Please design the lower half of a cuticle nipper: right jaw, lap, left handle. 100,000 a year; steamed at 134 °C.

Datum: pivot at the origin, +y to the point, +x right, z = 0 the joint plane.

- **Mating half:** lies on z = 0, 2.75 mm thick at the joint. Its lap ends 7.3 mm before and behind the pivot, on lines whose normal leans 25° from +y toward +x. Its edge runs from (0, 13.3, -1.0) to (0, 18, 0.7); the points must touch first.
- **Pin:** 2.98 mm journal; 4 mm, 90° head, flush at z = -2.75.
- **Leaf spring:** 5 mm wide, seated at (-13.7, -39, 0), facing 23° behind +x. Its 1 mm pip clicks in 9.5 mm either side of its rivet. Parked, its toe rests 31.3 mm toward the handle's end, 6.4 mm off the seat plane.
- **Rivet:** 1.6 mm stem, spun out to 2.8 mm at 90°.
- **Load:** 50 N at y = -60, jaws shut.
- **Room:** x > -30, y > -95.

The edge must stay keen and the narrow lap must carry the squeeze, so I choose stainless 420: forged, milled and drilled soft, hardened to 52 HRC, then ground.

The lap is 2.75 mm thick. Its shoulders stand 7.6 mm from the pivot, 0.3 mm clear of the other lap, with 0.3 mm radii at their feet. The rear foot is about 3.3 mm wide: 50 x 53/(2.75 x 3.3²/6) = 530 MPa nominal, against a yield near 1,490 MPa. The local peak needs testing.

A 3 mm bore gives the journal 0.02 mm of play, and the countersink centres on the pin's cone.

A flat back and a hollow of 8 mm radius form a 44° edge. It falls back by 0.1° toward the heel, so the points touch first. A relief behind the heel keeps the jaws from meeting there.

The handle is up to 6 mm deep, drafted 6° both ways from its middle. Its inner face is cut flat for the leaf. Two conical recesses, 1.6 mm across, take the pip; the point of the rivet-hole drill makes them.

CAD program (CadQuery, mm):

```python
"""Inner half."""

from math import cos, radians, sin, tan
import cadquery as cq

POINT_Y = 18
HEAD_T = 5.5
JAW_SHOULDER, JAW_R = (2.5, 13.5), 8  # where the taper of the jaw meets the side of the joint
JOINT_REAR = (4, -6.2)
NECK = (5.2, -13.5)
THROAT, THROAT_R = (1.7, -7.6), 1.6
WINDOW_W = 1.3
SEAM_ANGLE, SEAM_AT, SEAM_GAP = 25, 7.3, 0.3  # both seams lie SEAM_AT from the pivot
JOINT_L = 2 * (SEAM_AT + SEAM_GAP)
LAP_R = 0.3  # at the foot of the shoulders
PIN_HEAD = 4
PIN_HOLE = 3
EDGE_L = 5
EDGE_SLOPE, POINT_Z = 20, 0.7
BEVEL = 44
EDGE_SET = 0.1  # degrees that each edge falls back toward its heel: the points meet first, and a light squeeze shuts the heels
HOLLOW_R, HOLLOW_CORNER, HOLLOW_BACK = 8, 4, 4  # the hollow ends HOLLOW_BACK behind the heel
HEEL_Y = POINT_Y - EDGE_L * cos(radians(EDGE_SLOPE))
HANDLE_ANGLE, SEAT_ANGLE = 31, 23  # of the inner face, before and behind the waist
KNEE, KNEE_R = (THROAT[0], -16), 22  # the inner face turns outward here
WAIST_AT = 15  # along the inner face from the knee
BOW_AT, BOW_R = 33.2, 34  # along the inner face from the waist
HANDLE_END = (16.9, -85)
HANDLE_T = 6
DRAFT = 6
GRIP = [  # sections as forged, with stock on the inner face: y, inner x, outer x, depth, corner radius
    (NECK[1], 0.2, NECK[0], HEAD_T, 1.1),
    (-17, 1.2, 6.8, HEAD_T, 1.9),
    (-22, 3.8, 9.6, 5.6, 2.2),
    (-28, 7.2, 13, 5.8, 2.5),
    (-34, 10.1, 16.3, 5.9, 2.6),
    (-40, 12.7, 19.4, HANDLE_T, 2.6),
    (-46, 15.2, 22.1, HANDLE_T, 2.6),
    (-52, 17.6, 24.1, HANDLE_T, 2.6),
    (-58, 19.2, 25.1, HANDLE_T, 2.5),
    (-64, 19.5, 25.2, HANDLE_T, 2.5),
    (-70, 18.7, 24.4, HANDLE_T, 2.5),
    (-76, 17.4, 22.8, 5.7, 2.4),
    (-81, 16.4, 20.5, 4.8, 1.8),
    (-84, 15.8, 18.5, 3.4, 1.1),
    (HANDLE_END[1], 15.7, 17.5, 2, 0.7),
]
SCALLOP, SCALLOP_R = (4.7, -13.4, HEAD_T / 2 + 0.1), 1.25
GROOVE_ROW, GROOVE_ANGLE, GROOVE_R, GROOVE_DEPTH = GRIP[3], 15, 0.75, 0.4
SEAT_AT = 11
TAIL_AT = 4
PIP_AT = 5.5
RIVET_D, RIVET_SINK = 1.6, 2.8
RIVET_L = 4.7  # through the handle
RECESS_AT, RECESS_DEPTH = TAIL_AT + PIP_AT, RIVET_D / 2 / tan(radians(118 / 2))  # the point of the rivet's drill


def step(start, length, angle):
    """The point at a length and an angle from another."""
    return start[0] + length * cos(radians(angle)), start[1] + length * sin(radians(angle))


def left(point):
    return -point[0], point[1]


WAIST = step(KNEE, WAIST_AT, HANDLE_ANGLE - 90)
BOW = step(WAIST, BOW_AT, SEAT_ANGLE - 90)
# x runs along the inner face, y out of it
SEAT = cq.Plane(
    cq.Vector(*left(step(WAIST, SEAT_AT, SEAT_ANGLE - 90))),
    cq.Vector(*step((0, 0), 1, -90 - SEAT_ANGLE)),
    cq.Vector(0, 0, 1),
)
BACK = cq.Location((0, POINT_Y, POINT_Z), (1, 0, 0), EDGE_SLOPE)
WHEEL = (
    BACK
    * cq.Location((0, 0, 0), (0, 0, 1), -EDGE_SET)
    * cq.Location((HOLLOW_R * sin(radians(BEVEL)), -EDGE_L, HOLLOW_R * cos(radians(BEVEL))))
)


def grip_section(y, inner, outer, depth, radius):
    """A forged section, drafted both ways from the parting."""
    lean = depth / 2 * tan(radians(DRAFT))
    points = [
        (inner, y, 0),
        (inner + lean, y, -depth / 2),
        (outer - lean, y, -depth / 2),
        (outer, y, 0),
        (outer - lean, y, depth / 2),
        (inner + lean, y, depth / 2),
    ]
    section = cq.Wire.makePolygon(points, close=True)
    corners = sorted(section.Vertices(), key=lambda v: v.X)[1:-1]
    return section.fillet2D(radius, corners)


def forged_handle():
    """The right handle with its cross groove, before the inner face is cut."""
    y, inner, outer, depth, radius = GROOVE_ROW
    proud = GROOVE_R - GROOVE_DEPTH
    bend = radius + proud
    across = cq.Plane(
        cq.Vector(outer, y),
        cq.Vector(*step((0, 0), 1, GROOVE_ANGLE)),
        cq.Vector(*step((0, 0), 1, GROOVE_ANGLE - 90)),
    )
    x, z = inner - outer, depth / 2 + proud
    path = (
        cq.Workplane(across)
        .moveTo(x, z)
        .lineTo(proud - bend, z)
        .tangentArcPoint((proud, z - bend), relative=False)
        .lineTo(proud, bend - z)
        .tangentArcPoint((proud - bend, -z), relative=False)
        .lineTo(x, -z)
        .wire()
    )
    start = cq.Plane(across.toWorldCoords((x, z)), across.zDir, across.xDir)
    groove = cq.Workplane(start).circle(GROOVE_R).sweep(path)
    handle = cq.Workplane(obj=cq.Solid.makeLoft([grip_section(*row) for row in GRIP]))
    return handle.cut(groove)


def outline():
    """The cut outline of the outer half, from the handle's end along its inner face, round the point, to the neck."""
    rear = cq.Vector(*JOINT_REAR)
    side = cq.Vector(*JAW_SHOULDER) - rear
    seam_normal = cq.Vector(*step((0, 0), 1, 90 - SEAM_ANGLE))
    seam_start = (0, SEAM_AT / cos(radians(SEAM_ANGLE)))
    seam_end = rear + side * ((SEAM_AT - rear.dot(seam_normal)) / side.dot(seam_normal))
    rear_seam_end = step(left(JOINT_REAR), (JOINT_REAR[1] - THROAT[1]) / sin(radians(SEAM_ANGLE)), -SEAM_ANGLE)
    return (
        cq.Workplane("XY", origin=(0, 0, -HANDLE_T))
        .moveTo(*HANDLE_END)
        .lineTo(*BOW)
        .lineTo(*WAIST)
        .lineTo(*KNEE)
        .lineTo(*THROAT)
        .lineTo(*rear_seam_end)
        .lineTo(*left(JOINT_REAR))
        .lineTo(*left(JAW_SHOULDER))
        .lineTo(0, POINT_Y)
        .lineTo(0, HEEL_Y)
        .threePointArc((-WINDOW_W / 2, (HEEL_Y + seam_start[1]) / 2), seam_start)
        .lineTo(seam_end.x, seam_end.y)
        .lineTo(*JOINT_REAR)
        .tangentArcPoint(NECK, relative=False)
    )


def plan():
    """The outline, closed wide of the handle's outer side, which stays as forged."""
    beyond = HANDLE_END[1] - 1
    body = (
        outline()
        .lineTo(30, NECK[1])
        .lineTo(30, beyond)
        .lineTo(HANDLE_END[0], beyond)
        .close()
        .extrude(2 * HANDLE_T)
    )
    corners = [
        (left(JAW_SHOULDER), JAW_R),
        (THROAT, THROAT_R),
        (KNEE, KNEE_R),
        (WAIST, KNEE_R),
        (BOW, BOW_R),
    ]
    for (x, y), radius in corners:
        body = body.edges(cq.selectors.NearestToPointSelector((x, y, 0))).fillet(radius)
    return body


def half():
    """What both halves share: left jaw, joint and right handle."""
    body = (
        cq.Workplane("XY", origin=(0, NECK[1], 0))
        .box(20, 40, HEAD_T, centered=(True, False, True))
        .union(forged_handle())
        .intersect(plan())
    )
    # flat back of the jaw
    body = body.cut(cq.Workplane(cq.Plane(BACK)).rect(40, 60).extrude(-10))
    # hollow flank
    wheel = (
        cq.Workplane(cq.Plane(WHEEL))
        .moveTo(0, -HOLLOW_BACK)
        .lineTo(HOLLOW_R - HOLLOW_CORNER, -HOLLOW_BACK)
        .tangentArcPoint((HOLLOW_R, HOLLOW_CORNER - HOLLOW_BACK), relative=False)
        .lineTo(HOLLOW_R, 2 * EDGE_L - HOLLOW_BACK)
        .lineTo(0, 2 * EDGE_L - HOLLOW_BACK)
        .close()
        .revolve(360, (0, 0, 0), (0, 1, 0))
    )
    body = body.cut(wheel)
    # scallops where the square neck turns into the round grip
    x, y, z = SCALLOP
    return body.cut(cq.Workplane("XY").pushPoints([(x, y, z), (x, y, -z)]).sphere(SCALLOP_R))


def lap_room():
    """What is cut from under the outer half for the other's lap."""
    throat = cq.Workplane("XY", origin=(0, THROAT[1], -HEAD_T / 2)).box(2 * THROAT[0], 3 * THROAT_R, HEAD_T)
    return (
        cq.Workplane("XY", origin=(0, 0, -HEAD_T / 2))
        .box(30, JOINT_L, HEAD_T)
        .rotate((0, 0, 0), (0, 0, 1), SEAM_ANGLE)
        .union(throat)
        .faces(">Z")
        .edges()
        .fillet(LAP_R)
    )


inner = half().mirror("YZ").cut(lap_room().rotate((0, 0, 0), (0, 1, 0), 180))
underside = cq.Plane(cq.Vector(0, 0, -HEAD_T / 2), cq.Vector(1, 0, 0), cq.Vector(0, 0, -1))
inner = inner.copyWorkplane(cq.Workplane(underside)).pushPoints([(0, 0)]).cskHole(PIN_HOLE, PIN_HEAD, 90)

# hole for the spring rivet, and a recess for the pip on each side of it
rivet_hole = (
    cq.Workplane(SEAT)
    .moveTo(0, 1)
    .lineTo(RIVET_D / 2, 1)
    .lineTo(RIVET_D / 2, (RIVET_SINK - RIVET_D) / 2 - RIVET_L)
    .lineTo(RIVET_SINK / 2, -RIVET_L)
    .lineTo(RIVET_SINK / 2, -RIVET_L - 1)
    .lineTo(0, -RIVET_L - 1)
    .close()
    .revolve(360, (0, 0, 0), (0, 1, 0))
)
inner = inner.cut(rivet_hole)
for at in (-RECESS_AT, RECESS_AT):
    recess = (
        cq.Workplane(SEAT)
        .moveTo(at, -RECESS_DEPTH)
        .lineTo(at + RIVET_D, RECESS_DEPTH)
        .lineTo(at, RECESS_DEPTH)
        .close()
        .revolve(360, (at, 0, 0), (at, 1, 0))
    )
    inner = inner.cut(recess)

result = inner
```
